Please design the piece of floor that carries the right drive arm of a robot vacuum, 200,000 a year. Axes start on the hinge pin: x toward the wheel, y out through the floor, z toward the robot's middle.

- Hinge: 3.96 mm pin, put in from +z. The arm's knuckle, 8 mm across, fills z −9 to 14.
- The arm's toes land at (x, y) = (−12.4, −3) with 480 N and (14.4, 3.8) with 90 N, over the knuckle's length. The pin then pulls inward with up to 580 N, briefly.
- The 29.6 mm motor, beyond z = 14, comes nearest the floor at (12.4, −18).
- The arm's gearbox, with its cover, fills z −7 to −20.5, with round caps to −22.3 beyond x = 12, and comes within 4.8 mm of the hinge's axis. It swings out through the floor: fully out, its edge runs from (x, y) = (5.1, −2.5) to (24.9, 8.3). The wheel, at z 0 to 17.8, then reaches x = 26.6 at the floor.
- Chassis posts for 2.6 mm screws with 4.9 mm heads, (x, z) and face y: (−11.6, 36.4) 0; (28.8, 26.5) 1.5; (−3, −33) −15.7. Holes for 2.2 mm pegs: (7, 38.5), (−11, −30.5).
- The outer face continues the floor at y = 8.3, and rises toward the rim beyond z = −5.5.

The short press governs: 580 N on the pin and 480 N on one stop. I mould the part in ABS, as one shell with a 2.6 mm sole and 1.6 mm walls.

Two lugs straddle the knuckle with about 0.2 mm at each side. They are 7 mm wide toward the rim and 4 mm toward the middle, and bear 580 / (10.6 × 3.96) = 14 MPa on average, less their draft. A third lug, 2.4 mm wide, stands 2.4 mm further on, and the gap takes the pin's clip. All three share a straight 4.06 mm bore, which one side core forms from the motor's side.

The stops are 2.6 mm ribs with their feet at the toes' faces. Further ribs tie stops and lugs to the screw bosses, and are cut away round the motor with 0.8 mm to spare. Two screw heads sink into 5.6 mm counterbores, and the third screw holds a raised tab.

The ribs' sharp corners are the weak spot and need a load test.

The model, in CadQuery:

```python
"""Right bracket. It is drawn as the left one, with z toward the robot's rim, and mirrored at the end into the brief's axes."""

import math
import cadquery as cq

WALL, DRAFT, LEAD = 1.6, 1, 0.3  # mouldings: wall, draft in degrees, lead-in chamfer
SLOPE = math.tan(math.radians(DRAFT))
SHUT_OFF = 3  # lean in degrees where a mould's halves shut on each other
STAGES = ((0.4, 21, 47, 0.3), (0.5, 15, 44, 0.3), (0.6, 13, 42, 0.2), (0.8, 11, 31, 0.2))
SHAFT_WAYS = (24, -38.6, 21, -7.7)  # direction from each shaft to the next
CENTRES = [m * (z1 + z2) / 2 for m, z1, z2, _ in STAGES]
SHAFTS = [tuple(-sum(c * f(math.radians(a)) for c, a in zip(CENTRES[k:], SHAFT_WAYS[k:])) for f in (math.cos, math.sin)) for k in range(5)]
MOTOR_AT = SHAFTS[0]
BASE_Z = 7
SEAM_Z = 14
TOP_Z = 20.5
HINGE_AT, HINGE_BORE, HINGE_PLAY, LUG_PLAY = (-58.3, 21.7), 4, 0.04, 0.1  # straight bores: the knuckle's is reamed, the lugs' are moulded
HINGE_D = HINGE_BORE - HINGE_PLAY
KNUCKLE_START = -14
KNUCKLE_END = 9
TILT_OUT = 28.5
FRONT_TOE, REAR_TOE = (-13.2, -3, 172), (15.4, 3.8, 46)  # x of its tip and y of its face as it lies on the bracket; the third figure shapes the arm, not this part
LUG_R, LUG_W, FAR_LUG_W, LUG_GAP, CLIP_LUG_W, CLIP_SLOT = 4.2, 4, 7, 0.1, 2.4, 2.4
MAIN_LUG_Z, FAR_LUG_Z = KNUCKLE_START - LUG_GAP - LUG_W, KNUCKLE_END + LUG_GAP
HINGE_PIN_Z = MAIN_LUG_Z - CLIP_SLOT - CLIP_LUG_W
HINGE_PIN_L = 39
SOLE_Y, SOLE_T, EDGE_H, FOOT_Y, TAB_T = 8.3, 2.6, 3.2, -13.3, 2.5
SOLE_PLAN = ((-16, -45.8, 5), (33.6, -45.8, 11), (34, -20.2, 4), (28, -19.2, 0), (20.6, -17.5, 1), (20.6, 0, 0.6), (9.4, 5, 2), (10.3, 21.3, 0), (9.4, 27, 1.5),
             (7, 27.6, 1), (4, 31, 1.5), (-6, 30.8, 8), (-13.4, 26, 0.6), (-16.6, 4, 10), (-14.2, -28, 12), (-18.2, -37, 3))
CREASE_Z, SIDE_FALL, KNEE_Z, KNEE_FALL = 5.5, 0.33, 22, 0.4  # the sole slopes away toward the robot's rim
DROOP_X, DROOP_R, SCOOP_Z, SCOOP_SPREAD, SCOOP_X, SCOOP_R = 1, 52, -13, 13, -3, 24
WALL_Z = TOP_Z + 0.8  # the bracket's side wall clears the cover
TAB_PLAN = ((-15.2, 25.4, 0.5), (-12.4, 25.4), (-6, 30), (3.2, 30), (3.2, 37.2, 3), (-15.2, 37.2, 6))
MOUNT_HOLE, MOUNT_BORE, MOUNT_BOSS_R = 3, 5.6, 4.2  # for 2.6 mm tapping screws with 4.9 mm heads, into the chassis
MOUNTS, TAB_HOLE, TAB_BOSS = ((-11.6, -36.4, 0), (28.8, -26.5, 1.5)), (-3, 33), (3.3, 2.4)  # x, z, y of the boss's foot
TAB_PEG, SOLE_PEG, PEG_R = (-11, 30.5, -16.2), (7, -38.5, -0.5), 1.1  # they locate it in the chassis
FRONT_STOP_X, REAR_STOP_X, STOP_W, REAR_STOP_END, MOTOR_GAP = -12.4, 14.4, 2.6, -1, 0.8
BEAM_Z, CLIP_RIB_Z, FAR_RIB_Z = MAIN_LUG_Z + LUG_W / 2, HINGE_PIN_Z + CLIP_LUG_W / 2, FAR_LUG_Z + LUG_W / 2
SOLE_RIBS = (((-11.6, BEAM_Z), (5, BEAM_Z), -5.6, LUG_W), ((5, BEAM_Z), (14.5, BEAM_Z), -5, 2.6), ((14.5, BEAM_Z), (25.8, -23.8), -3, 3.2),
             ((-12, CLIP_RIB_Z), (6, CLIP_RIB_Z), -3.4, 1.8), ((6, CLIP_RIB_Z), (24.8, -27.6), -3.4, 2), ((6, BEAM_Z), (6, CLIP_RIB_Z), -3.2, 2),
             ((FRONT_STOP_X, BEAM_Z), (-11.6, -33), -2.8, 3.2), ((FRONT_STOP_X, FAR_RIB_Z), (-11.4, 25.4), -5, 2.2), ((FRONT_STOP_X, FAR_RIB_Z), (-3, FAR_RIB_Z), -3.4, 2.2),
             ((3, FAR_RIB_Z), (8, FAR_RIB_Z), 0.8, 2), ((-3.2, FAR_RIB_Z), (-3.2, 24), -2, 1.6), ((3.2, FAR_RIB_Z), (3.2, 24), -1, 1.6), ((18.8, -18.9), (18.8, -1.5), 0, 1.6))
FLUX_RING_D = 29.6


def bore(d, mouth, end):
    """A hole along z with a lead-in, of diameter d."""
    way, r = math.copysign(LEAD, end - mouth), d / 2
    profile = [(0, mouth), (r + LEAD, mouth), (r, mouth + way), (r, end), (0, end)]
    return cq.Workplane("XZ").polyline(profile).close().revolve(360, (0, 0, 0), (0, 1, 0))


def sole_height(x, z):
    """The sole: flat, with a drooping, scooped front and a side that slopes away in two steps."""
    bend = lambda s, blend: (s + math.hypot(s, blend)) / 2
    side = SIDE_FALL * bend(z - CREASE_Z, 1.5) + KNEE_FALL * bend(z - KNEE_Z, 3)
    droop = max(DROOP_X - x, 0) ** 2 / (2 * DROOP_R) * (1 + math.tanh((z - SCOOP_Z) / SCOOP_SPREAD)) / 2
    scoop = max(SCOOP_X - x, 0) ** 2 / (2 * SCOOP_R) * math.exp(-((z - SCOOP_Z) / SCOOP_SPREAD) ** 2)
    return SOLE_Y - side - droop - scoop


def below_sole(depth):
    """All that lies more than depth inside the sole's face."""
    xs, sections = range(-24, 41, 4), []
    for z in range(-54, 43, 3):
        top = [cq.Vector(x, sole_height(x, z) - depth, z) for x in xs]
        corners = [top[-1], cq.Vector(xs[-1], -45, z), cq.Vector(xs[0], -45, z), top[0]]
        lines = [cq.Edge.makeLine(a, b) for a, b in zip(corners, corners[1:])]
        sections.append(cq.Wire.assembleEdges([cq.Edge.makeSpline(top, parameters=[float(x) for x in xs]), *lines]))
    return cq.Workplane(obj=cq.Solid.makeLoft(sections))


def lean(root, tip):
    """How far a drafted side comes in from its root to its tip."""
    return math.tan(math.radians(0.7 * DRAFT)) * abs(tip - root)


def outline(corners, y, inset, drawn_in):
    """The plan over (x, z, radius) corners at a height y, inset and then drawn in by its draft."""
    up = cq.Vector(0, 1, 0)
    places = [cq.Vector(c[0], y, c[1]) for c in corners]
    bends = []
    for k, (_, _, *radius) in enumerate(corners):
        u = (places[k] - places[k - 1]).normalized()
        v = (places[(k + 1) % len(places)] - places[k]).normalized()
        nu, nv = u.cross(up), v.cross(up)
        mitre = (nu + nv) * (1 / (1 + nu.dot(nv)))
        corner = places[k] + mitre * (inset + drawn_in)
        if radius and radius[0] > inset:
            side = math.copysign(1, nu.dot(v))  # -1 at a re-entrant corner, whose radius grows
            r = radius[0] - inset - side * drawn_in
            t = r * math.tan(u.getAngle(v) / 2)
            middle = corner + mitre * (side * r * (1 - 1 / mitre.Length))
            bends.append((corner - u * t, middle, corner + v * t))
        else:
            bends.append((corner,))
    edges = []
    for k, bend in enumerate(bends):
        edges.append(cq.Edge.makeLine(bends[k - 1][-1], bend[0]))
        if len(bend) > 1:
            edges.append(cq.Edge.makeThreePointArc(*bend))
    return cq.Wire.assembleEdges(edges)


def upright(corners, root, tip, inset=0):
    """A drafted prism along y over (x, z, radius) corners."""
    ends = [outline(corners, root, inset, 0), outline(corners, tip, inset, lean(root, tip))]
    return cq.Workplane(obj=cq.Solid.makeLoft(ends, True))


def pillar(x, z, r, root, tip):
    """A drafted boss or core along y, of radius r at its tip."""
    return cq.Solid.makeCone(r + SLOPE * abs(tip - root), r, abs(tip - root), cq.Vector(x, root, z), cq.Vector(0, tip - root, 0))


def oblong(x0, x1, z0, z1):
    return (x0, z0), (x1, z0), (x1, z1), (x0, z1)


def bracket_hollow(wall):
    """The plan inside the bracket's edge, open where the arm passes."""
    return upright(SOLE_PLAN, FOOT_Y - 0.5, SOLE_Y + 1, wall).union(upright(oblong(4, 24, 3.5, WALL_Z), FOOT_Y - 0.5, SOLE_Y + 1))


def short_of_wall():
    """All on the motor's side of the side wall, whose two ends lean"""
    return (
        cq.Workplane("XY")
        .box(90, 80, 90, centered=False)
        .translate((-40, -60, -90))
        .rotate((0, 0, 0), (1, 0, 0), -SHUT_OFF)
        .translate((0, SOLE_Y, WALL_Z))
    )


def sole_rib(a, b, foot, thickness):
    """A drafted rib from the sole down to its foot, with round ends."""
    length, angle = math.dist(a, b), math.degrees(math.atan2(b[1] - a[1], b[0] - a[0]))
    thin = thickness - 2 * lean(SOLE_Y, foot)
    return (
        cq.Workplane("XZ", origin=((a[0] + b[0]) / 2, SOLE_Y, (a[1] + b[1]) / 2))
        .slot2D(length + thickness, thickness, angle)
        .workplane(offset=SOLE_Y - foot)
        .slot2D(length + thin, thin, angle)
        .loft(ruled=True)
    )


def make_fittings():
    # Ribs, cut away round the motor and over the chassis's bosses
    fittings = sole_rib(*SOLE_RIBS[0])
    for rib in SOLE_RIBS[1:]:
        fittings = fittings.union(sole_rib(*rib))
    motor = (MOTOR_AT[0] - HINGE_AT[0], MOTOR_AT[1] - HINGE_AT[1], KNUCKLE_START - 20)
    fittings = fittings.cut(
        cq.Workplane("XY").circle(FLUX_RING_D / 2 + MOTOR_GAP).extrude(21).translate(motor).rotate((0, 0, 0), (0, 0, 1), TILT_OUT)
    )
    for x, z, foot in MOUNTS:
        fittings = fittings.cut(cq.Solid.makeCone(MOUNT_BOSS_R - 0.4, MOUNT_BOSS_R + 7, 7, cq.Vector(x, foot + 0.1, z), cq.Vector(0, -1, 0)))
    # Stops, whose feet follow the toes' draft
    for x, end, (_, face, _) in ((FRONT_STOP_X, FAR_RIB_Z, FRONT_TOE), (REAR_STOP_X, REAR_STOP_END, REAR_TOE)):
        foot = cq.Plane((x, face, BASE_Z), (1, 0, 0), (0, 1, -0.6 * SLOPE))
        above = cq.Workplane(foot).rect(60, 60).extrude(30)
        fittings = fittings.union(sole_rib((x, BEAM_Z), (x, end), face - 1, STOP_W).intersect(above))
    # Screw bosses, the two round lugs and a locating peg
    for x, z, foot in MOUNTS:
        fittings = fittings.union(pillar(x, z, MOUNT_BOSS_R, SOLE_Y, foot))
    fittings = fittings.union(
        upright(oblong(MOUNTS[0][0] - 0.6, MOUNTS[0][0] + 0.6, MOUNTS[0][1] - 6.5, MOUNTS[0][1]), SOLE_Y, MOUNTS[0][2] + 1.5)
    )
    for z, width in ((HINGE_PIN_Z, CLIP_LUG_W), (FAR_LUG_Z, FAR_LUG_W)):
        lug = (
            cq.Workplane("XY", origin=(0, 0, z))
            .moveTo(-LUG_R, 0)
            .threePointArc((0, -LUG_R), (LUG_R, 0))
            .lineTo(LUG_R + 0.4, SOLE_Y)
            .lineTo(-LUG_R - 0.4, SOLE_Y)
            .close()
            .extrude(width)
        )
        fittings = fittings.union(lug.intersect(upright(oblong(-5, 5, z, z + width), SOLE_Y, -LUG_R - 0.1)))
    fittings = fittings.union(pillar(*SOLE_PEG[:2], PEG_R, SOLE_Y, SOLE_PEG[2]))
    return fittings.intersect(below_sole(SOLE_T / 2))


def make_left_bracket():
    bracket = upright(SOLE_PLAN, FOOT_Y, SOLE_Y + 1).intersect(below_sole(0))
    bracket = bracket.faces(">Y").edges().fillet(0.6)
    bracket = bracket.cut(below_sole(EDGE_H).intersect(short_of_wall()))
    bracket = bracket.cut(below_sole(SOLE_T).intersect(bracket_hollow(WALL)))
    bracket = bracket.cut(below_sole(SOLE_T - 0.6).intersect(upright(oblong(7, 12, SEAM_Z - 0.5, WALL_Z - 0.1), FOOT_Y, SOLE_Y)))  # clears the cover's edge
    bracket = bracket.union(make_fittings())
    # Tab with its screw boss and locating peg
    bracket = bracket.union(upright(TAB_PLAN, FOOT_Y, FOOT_Y + TAB_T))
    bracket = bracket.union(pillar(*TAB_HOLE, TAB_BOSS[0], FOOT_Y, FOOT_Y - TAB_BOSS[1]))
    bracket = bracket.union(pillar(*TAB_PEG[:2], PEG_R, FOOT_Y, TAB_PEG[2]))
    for x, z, seat in (*((x, z, foot + WALL) for x, z, foot in MOUNTS), (*TAB_HOLE, FOOT_Y + TAB_T)):
        bracket = bracket.cut(pillar(x, z, MOUNT_BORE / 2, SOLE_Y + 1, seat))
        bracket = bracket.cut(pillar(x, z, MOUNT_HOLE / 2, seat, seat - TAB_T - TAB_BOSS[1]))
    return bracket.cut(bore(HINGE_D + LUG_PLAY, HINGE_PIN_Z, HINGE_PIN_Z + HINGE_PIN_L + 0.5))


left = make_left_bracket()

result = left.mirror("XY")
```
